An air bearing stage takes its supply at one rear corner. This bracket holds the shut-off valve and the pressure switch there and connects them, at 4.5 bar. Build rate: 30 a year.

Datum: the underside, 1 mm above the table, at the left end and mid width; x to the right, y to the rear. It hangs under a connector box: two M3 threads face down at x 27, y ±6, height 9.

The valve has an M8 thread, 8 mm long, and points left. Its handle is a bar 37 mm long and 4 thick that turns about the valve's axis and must clear the table. The switch fits a flat face that looks right, at x 10: port at y 2, M3 screws at y −4 and 8, all at height 46.5. It seals with an O-ring. An M5 elbow must lead the air out to the rear.

A cable clamp on the moving beam passes overhead at height 61.3.

Bracket and manifold are one piece of 6061-T6, milled and anodised, so there are no tubes between valve, switch and outlet.

A 9 mm foot takes the two screws from below, with their heads sunk. At its left end stands a post, 10 mm thick and 58.5 high, 2.8 mm below the passing clamp. A lug of 17 x 16 mm extends forward from the post and carries the valve at height 23. That is 24 mm above the table, so the handle, which sweeps 18.6 mm, clears it by about 5 mm.

Three bores link everything. The valve's bore meets one drilled forward from the outlet at the rear face. An upright bore, drilled from the top and closed with an M6 plug, crosses that and feeds the switch port. The upright bore is 5 mm, leaving 2.5 mm of wall in the post. The corner between foot and post has a 6.5 mm radius.

The part in CadQuery (millimetres):

```python
"""Service bracket."""

import cadquery as cq

O_RING_D, O_RING_CORD, O_RING_SEAT = 4, 1.5, 1.2  # squeezed 20%
SERVICE_L = 32
SERVICE_W = 21
SERVICE_H = 58.5
SERVICE_FOOT = 9
SERVICE_POST = 10
SERVICE_SCREW, SERVICE_GALLERY_Y, SWITCH_SCREW_YS = (27, 6), 2, (-4, 8)
VALVE_AT, VALVE_LUG, VALVE_THREAD = (-7, -26.5, 23), 16, 8  # on a lug, so that its handle turns clear of the table
SWITCH_Z = 46.5
PITCH = {3: 0.5, 4: 0.7, 5: 0.8, 6: 1, 8: 1.25, 10: 1.5}
TAP_DRILL = {3: 2.5, 4: 3.3, 5: 4.2, 6: 5, 8: 6.8, 10: 8.5}
CLEARANCE = {3: 3.4, 4: 4.5, 5: 5.5, 6: 6.6}
COUNTERBORE = {3: (6, 3.2), 4: (8, 4.3), 5: (9.5, 5.5), 6: (11, 6.5)}


class Holes:
    """A pattern of like holes. Each mouth is a point and the way in; the first reach of the hole is tapped, counterbored or reamed to size."""

    def __init__(self, mouths, drill, depth, size, reach):
        self.mouths = mouths
        self.drill = drill
        self.depth = depth
        self.size = size
        self.reach = reach


def tapped(mouths, m, reach, depth=None):
    return Holes(mouths, TAP_DRILL[m], depth or reach + 3 * PITCH[m], m, reach)


def sunk(mouths, m, depth):
    return Holes(mouths, CLEARANCE[m], depth, *COUNTERBORE[m])


def ports(mouths, depth):
    return Holes(mouths, 3, depth, O_RING_D + 2 * O_RING_CORD, O_RING_SEAT)


def both(*values):
    return [side * v for side in (-1, 1) for v in values]


def grid(xs, ys):
    return [(x, y) for x in xs for y in ys]


def down(z, points):
    return [((x, y, z), (0, 0, -1)) for x, y in points]


def up(z, points):
    return [((x, y, z), (0, 0, 1)) for x, y in points]


def along(way, points):
    return [(point, way) for point in points]


def cut_holes(part, table):
    """Cuts a table of holes into the part."""
    for holes in table.values():
        for point, way in holes.mouths:
            mouth = cq.Plane(origin=point, normal=way)
            part = part.cut(cq.Workplane(mouth).circle(holes.size / 2).extrude(holes.reach))
            part = part.cut(cq.Workplane(mouth).circle(holes.drill / 2).extrude(holes.depth))
    return part


SERVICE_HOLES = {
    "box screws": sunk(up(0, grid([SERVICE_SCREW[0]], both(SERVICE_SCREW[1]))), 3, SERVICE_FOOT),
    "air inlet": tapped(along((1, 0, 0), [VALVE_AT]), 8, VALVE_THREAD + 2, SERVICE_POST / 2 - VALVE_AT[0] + 1.5),
    "gallery": tapped(down(SERVICE_H, [(SERVICE_POST / 2, SERVICE_GALLERY_Y)]), 6, 7.5, SERVICE_H - VALVE_AT[2] + 3.5),
    "air outlet": tapped(along((0, -1, 0), [(SERVICE_POST / 2, SERVICE_W / 2, VALVE_AT[2])]), 5, 5.2, SERVICE_W / 2 - VALVE_AT[1]),
    "switch port": ports(along((-1, 0, 0), [(SERVICE_POST, SERVICE_GALLERY_Y, SWITCH_Z)]), SERVICE_POST / 2),
    "switch screws": tapped(along((-1, 0, 0), [(SERVICE_POST, y, SWITCH_Z) for y in SWITCH_SCREW_YS]), 3, 7),
}

bracket = (
    cq.Workplane("XZ")
    .moveTo(0, 0)
    .lineTo(SERVICE_L, 0)
    .lineTo(SERVICE_L, SERVICE_FOOT)
    .lineTo(SERVICE_POST + 6.5, SERVICE_FOOT)
    .tangentArcPoint((SERVICE_POST, SERVICE_FOOT + 6.5), relative=False)
    .lineTo(SERVICE_POST, SERVICE_H)
    .lineTo(0, SERVICE_H)
    .close()
    .extrude(SERVICE_W / 2, both=True)
)
x, y, z = VALVE_AT
lug = cq.Workplane(origin=(x, y - VALVE_LUG / 2, z - VALVE_LUG / 2)).box(
    SERVICE_POST - x, VALVE_LUG / 2 - y - SERVICE_W / 2, VALVE_LUG, centered=False
)  # the valve's lug
bracket = cut_holes(bracket.union(lug), SERVICE_HOLES)

result = bracket
```
